The steel deck of a load carrier is edged by a closed ring of welded members. One member is missing: the one across each clipped rear corner.

- It joins a side member and an end member, both 40 mm wide and 20 mm high, lying flat and level with each other.
- The members' middle lines meet this one's 280 mm apart. The ring turns by 44.3° at the side joint and 45.7° at the end joint.
- A 4 mm plate runs along the outside, its inner face 21 mm from the middle line. At the end joint it is bent, with an inside radius of 4 mm, and runs on against the end member's outer face. The bend must not be touched.
- In a crane lift, 1.55 kN pulls inward 122 mm beyond the side joint.
- The ring is welded shut and then powder coated in an oven, so trapped air must get out.
- 50 a year are needed.

The sling's pull bends the ring in its own plane by 1,550 × 0.122 = 189 N m. A tube lying flat is strongest that way, and matching the neighbours' 40 × 20 mm section lets all the walls meet at the joints.

I saw it from S355 rectangular tube with a 3 mm wall. Even if the full moment reached the vent hole, the stress there would be about 85 MPa.

Each end is mitred at half the turn, 22.2° at the side and 22.8° at the end, so the cut faces match those of the neighbours. The middle line measures 280 mm between the mitres. With a half width of 20 mm, the tube stays 1 mm clear of the flat plate outside. At the bend, though, the full tip of the end mitre would just touch the plate's inside. So once that joint is welded, its outer edge is ground down by 0.5 mm before the plate goes on, which leaves 0.4 mm at the bend. The model shows this tube's share of the grinding. The end member's tip loses the same 0.5 mm, and its designer is asked to show that too.

A 5 mm hole halfway along the inner face lets hot air out during welding and baking. It faces the deck's inside, away from the weather.

The part in build123d (millimetres):

```python
"""Rear corner tube."""

import math
from collections import namedtuple
from functools import cache
from build123d import *

def sin(degrees):
    return math.sin(math.radians(degrees))


def cos(degrees):
    return math.cos(math.radians(degrees))


DECK_Z, DECK_FRONT, DECK_REAR, DECK_HALF = 845, -1355, 1565, 700
FRONT_CLIP, REAR_CLIP = (115, 145), (215, 210)
PANEL_T = 3
FRAME_TOP = DECK_Z - PANEL_T
PLATE_T = 4
TUBE = 40
TUBE_WALL = 3
EDGE_TUBE_H = 20
WING_GAP, CORNER_VENT = 1, 5  # the gap between a corner tube and the flat plate outside it, and the hole that vents the welded tubes
JOINT_GRIND = 0.5  # ground off the end joint's outer edge after welding, to clear the plate's bend
RECEIVER = 60
CHEEK_T = 10
CHEEK_Y = (RECEIVER + CHEEK_T) / 2
UP = (0, 0, 1)


def at(point, way=UP, x=None):
    """The place at a point whose z is the given way."""
    way = Vector(way)
    return Location(Plane(point, x_dir=x or ((1, 0, 0) if abs(way.X) < 1e-6 else (0, 1, 0)), z_dir=way))


def edges_of(loop):
    return list(zip(loop, loop[1:] + loop[:1]))


def inset(loop, normal, amounts):
    """Each edge of an anticlockwise outline, moved inward by its own amount: (start, end)."""
    ways = [(b - a).normalized() for a, b in edges_of(loop)]

    def corner(point, own, other):
        moved, across = point + normal.cross(ways[own]) * amounts[own], normal.cross(ways[other])
        skew = ways[own].dot(across)
        return moved if abs(skew) < 1e-6 else moved + ways[own] * ((amounts[other] - (moved - point).dot(across)) / skew)

    return [(corner(a, k, k - 1), corner(b, k, (k + 1) % len(loop))) for k, (a, b) in enumerate(edges_of(loop))]


def box_tube(width, height, wall, span, radius=None):
    """Hollow section along x."""
    radius = radius or 2 * wall
    with BuildSketch(Plane.YZ.offset(span[0])) as section:
        RectangleRounded(width, height, radius)
        RectangleRounded(width - 2 * wall, height - 2 * wall, radius - wall, mode=Mode.SUBTRACT)
    extrude(section.sketch, span[1] - span[0])


def drilled(places, diameter, depth=None):
    with Locations(*places):
        Hole(diameter / 2, depth)


def deck_outline(amounts=0, z=DECK_Z):
    """The deck's eight corners, anticlockwise from the front end of the left edge, moved inward."""
    left = [(DECK_FRONT, FRONT_CLIP[1] - DECK_HALF), (DECK_FRONT + FRONT_CLIP[0], -DECK_HALF), (DECK_REAR - REAR_CLIP[0], -DECK_HALF), (DECK_REAR, REAR_CLIP[1] - DECK_HALF)]
    loop = [Vector(x, y, z) for x, y in left[1:] + [(x, -y) for x, y in left[::-1]] + left[:1]]
    return [tuple(a) for a, _ in inset(loop, Vector(UP), amounts if isinstance(amounts, tuple) else [amounts] * 8)]


Run = namedtuple("Run", "start way length mitres")


def edge_runs():
    """The middle lines of the five tubes along the deck's left edge, from the front hitch's side plate (its cheek), near the middle of the deck's end, to the rear one's."""
    inward = PANEL_T + PLATE_T + TUBE / 2
    corners = [Vector(p) for p in deck_outline((inward, inward + WING_GAP) * 4, FRAME_TOP - EDGE_TUBE_H / 2)]
    on_cheek = lambda corner: Vector(corner.X, -CHEEK_Y - CHEEK_T / 2, corner.Z)
    line = [on_cheek(corners[7]), corners[7], *corners[:3], on_cheek(corners[2])]
    steps = [b - a for a, b in zip(line, line[1:])]
    mitres = [0, *[a.get_angle(b) / 2 for a, b in zip(steps, steps[1:])], 0]
    return [Run(start, step.normalized(), step.length, ends) for start, step, ends in zip(line, steps, zip(mitres, mitres[1:]))]


FRONT_END_RUN, FRONT_CORNER_RUN, SIDE_RUN, REAR_CORNER_RUN, REAR_END_RUN = edge_runs()


def edge_tube(run, wall, vent=0, grind=0):
    """Drawn along x, with the deck's inside on +y. It is shallow, so that the cooling air passes under it."""
    first, last = run.mitres
    with BuildPart() as tube:
        box_tube(TUBE, EDGE_TUBE_H, wall, (-TUBE, run.length + TUBE))
        split(bisect_by=Plane((0, 0, 0), z_dir=(cos(first), -sin(first), 0)))
        split(bisect_by=Plane((run.length, 0, 0), z_dir=(-cos(last), -sin(last), 0)))
        if grind:
            reach = TUBE / 2 / cos(last) - grind  # along the last mitre, from the middle line to the ground edge
            split(bisect_by=Plane((run.length + reach * sin(last), -reach * cos(last), 0), z_dir=(-sin(last), cos(last), 0)))
        if vent:
            drilled([at((run.length / 2, TUBE / 2, 0), (0, 1, 0))], vent, wall + 1)
    return tube.part


@cache
def make_rear_corner_tube():
    return edge_tube(REAR_CORNER_RUN, TUBE_WALL, CORNER_VENT, JOINT_GRIND)


result = make_rear_corner_tube()
```
